- Mounts a fan and a USB socket inside the rear wall of a router's electronics box.
- Datum: the fan's axis on the wall's inner face; x sideways, z up. The floor is at z = −49.
- Fan: 60 × 60 × 25 mm, holes on a 50 mm square. It draws air in through ten 11 mm holes that lie within 28 mm of the axis.
- Wall: M5 slot nuts can sit anywhere along z = −19 and z = 21.
- Below the fan the wall has a notch 42 mm wide, centred on x = 14, from the floor up to z = −27. It must be shut except for the socket. The wall's lowest slot, 6 mm wide at its mouth and 6 mm deep, runs along the inner face at z = −39 and is cut open at both sides of the notch.
- USB socket: centre (14, −40), body 18 × 14 mm, two M3 threads 28 mm apart. It takes the push of a plug.
- Air in the box: up to about 45 °C.
- Quantity: 1 a year.

Fan and socket sit so close together that one piece can carry both and shut the notch as well. It is printed in PETG, flat on its wall face, which suits a single piece in mild warmth.

The square is 60 mm with a 56 mm bore, so the rim covers none of the ten air holes. It is 8 mm deep. That gives the fan's screws 7 mm of plastic to cut into, and lets the air spread before it meets the blades.

Four ears, 3 mm thick, reach the slot nuts at x = ±38, clear of the fan's body.

A 3 mm apron hangs below. It is 48 mm wide and ends at z = −25, so it laps the notch by 3 mm at each side and, beside the bore, 2 mm on top. Where the bore cuts into it, a slit up to 1 mm high is left, which opens only into the fan's own intake. The laps alone do not close the wall's lowest slot: it passes behind them at z = −39 and would leave a way into the box, 6 mm wide, at each side. So both cut ends of the slot are filled with silicone, 10 mm deep from the notch, which reaches 7 mm past the laps. It is a neutral-curing kind, as the acid from the common kind attacks electrical contacts, and is struck off flush with the wall so that the apron lies flat. It goes in after any nuts that this slot needs, and sets before the frame goes on. The window is 17 × 13 mm, 1 mm smaller than the socket's body each way, so the body rests against the apron. The socket's screws come from the wall side, so it goes on first.

The model, in CadQuery:

```python
"""Fan frame. The fan's axis is y; the face at y = 0 lies on the rear wall. An apron shuts the notch below, and carries the USB socket."""

import cadquery as cq

SIDES = (-1, 1)
CLEAR = {2: 2.2, 3: 3.4, 3.5: 4, 4: 4.5, 5: 5.5, 6: 6.6}
PILOT = {2: 1.6, 2.9: 2.4, 3.5: 2.8}  # thread-forming screws in plastic
CELL = 20
BOARD_T = 16
SLOT_Z = [BOARD_T + CELL / 2 + CELL * k for k in range(4)]
EAR_D = 14
EAR_T = 3
FAN_X = 10
FAN_Z = 65
FAN_W = 60
FAN_HOLES = 50
FAN_FRAME_T = 8
FAN_EAR = 38
USB_X, USB_Z, USB_NOTCH_W, USB_HOLES, USB_BODY = 24, 25, 42, 28, (18, 30, 14)

FAN_EARS = [(s * FAN_EAR, z - FAN_Z) for s in SIDES for z in (SLOT_Z[1], SLOT_Z[3])]

usb_x, usb_z = USB_X - FAN_X, USB_Z - FAN_Z
USB_SCREWS = [(usb_x + s * USB_HOLES / 2, usb_z) for s in SIDES]

apron_bottom = BOARD_T - FAN_Z
apron_top = SLOT_Z[1] - EAR_D / 2 + 1 - FAN_Z
ear_root = FAN_W / 2 - 1
ear_middles = [(s * (ear_root + FAN_EAR) / 2, z - FAN_Z) for s in SIDES for z in (SLOT_Z[1], SLOT_Z[3])]

frame = (
    cq.Workplane("XZ")
    .rect(FAN_W, FAN_W)
    .extrude(FAN_FRAME_T)
    .edges("|Y")
    .fillet(4)
    # silicone shuts the wall's lowest slot, which passes behind the laps
    .pushPoints([(usb_x, (apron_bottom + apron_top) / 2)])
    .rect(USB_NOTCH_W + 6, apron_top - apron_bottom)
    .extrude(EAR_T)
    # Round-ended lugs that reach out to an M5 hole at each (x, z).
    .pushPoints(ear_middles)
    .rect(FAN_EAR - ear_root, EAR_D)
    .extrude(EAR_T)
    .pushPoints(FAN_EARS)
    .circle(EAR_D / 2)
    .extrude(EAR_T)
    .pushPoints(FAN_EARS)
    .circle(CLEAR[5] / 2)
    .cutBlind(EAR_T)
    .pushPoints([(0, 0)])
    .circle((FAN_W - 4) / 2)
    .cutBlind(FAN_FRAME_T)
    .pushPoints([(usb_x, usb_z)])
    .rect(USB_BODY[0] - 1, USB_BODY[2] - 1)
    .cutBlind(EAR_T)
    .pushPoints(USB_SCREWS)
    .circle(CLEAR[3] / 2)
    .cutBlind(EAR_T)
    .rarray(FAN_HOLES, FAN_HOLES, 2, 2)
    .circle(PILOT[3.5] / 2)
    .cutBlind(FAN_FRAME_T)
)

result = frame
```
